Two upright side plates of a breaker frame need tying together at their top rear corners. The tie also holds the top of a sheet cover.
- Datum: top rear edge of the frame, middle of its width.
- The side plates' inner faces are 612 mm apart. Their rear flanges end 62 mm below the top.
- The cover lies on the rear plane and is held by an M6 screw at mid-width, 44 mm below the top. The screw is driven from outside, with no access behind.
- Three moving rods come within 94 mm of the rear plane, 7 mm below the top.
- Handling load: a pull at mid-length with half the breaker's weight, 613 N, in any direction.
- Used indoors. 500 a year.

A pull from any side calls for depth in two directions, so the rail is an angle, folded from 4 mm S235 sheet and 612 mm long to fit between the plates. Each leg is 58 mm. The rear one covers the screw's height and ends 4 mm above the side plates' flanges. The top one stays 36 mm clear of the moving rods.

Held at its ends, the rail sees 613 x 612 / 4 = 94 N m at most, which means stresses of a few tens of MPa.

Nobody can hold a nut behind the screw, so the rear leg has an 8.7 mm hole for a self-clinching M6 nut. That hole is drilled to size. The outside bend radius is 8 mm.

The part in build123d (millimetres):

```python
"""Top rail."""

from build123d import *

FRONT = (0, -1, 0)
ON_BASE = (Align.CENTER, Align.CENTER, Align.MIN)
CLINCH_SHANK = (8.7, 0.9)
FRAME_X = 310
FRAME_TOP = 728
SHEET = 4
INNER_X = FRAME_X - SHEET
RAIL_LEG = 58
RAIL_SCREW_Z = 684


def outline(corners, plane=Plane.XY):
    """A polygon; a third number rounds that corner."""
    with BuildSketch() as sketch:
        with BuildLine():
            Polyline([corner[:2] for corner in corners], close=True)
        make_face()
        for x, y, radius in (corner for corner in corners if len(corner) == 3):
            fillet(sketch.vertices().sort_by_distance((x, y, 0))[0], radius)
    face = sketch.face()
    return plane * (face if face.normal_at().Z > 0 else -face)


def drill(at, way, d, depth):
    with Locations(Plane(at, z_dir=way)):
        Cylinder(d / 2, depth, align=ON_BASE, mode=Mode.SUBTRACT)


with BuildPart() as rail:
    extrude(outline([(-RAIL_LEG, 0), (0, 0, 2 * SHEET), (0, -RAIL_LEG), (-SHEET, -RAIL_LEG), (-SHEET, -SHEET, SHEET), (-RAIL_LEG, -SHEET)], Plane.YZ), INNER_X, both=True)
    drill((0, 0, RAIL_SCREW_Z - FRAME_TOP), FRONT, CLINCH_SHANK[0], SHEET)

result = rail.part
```
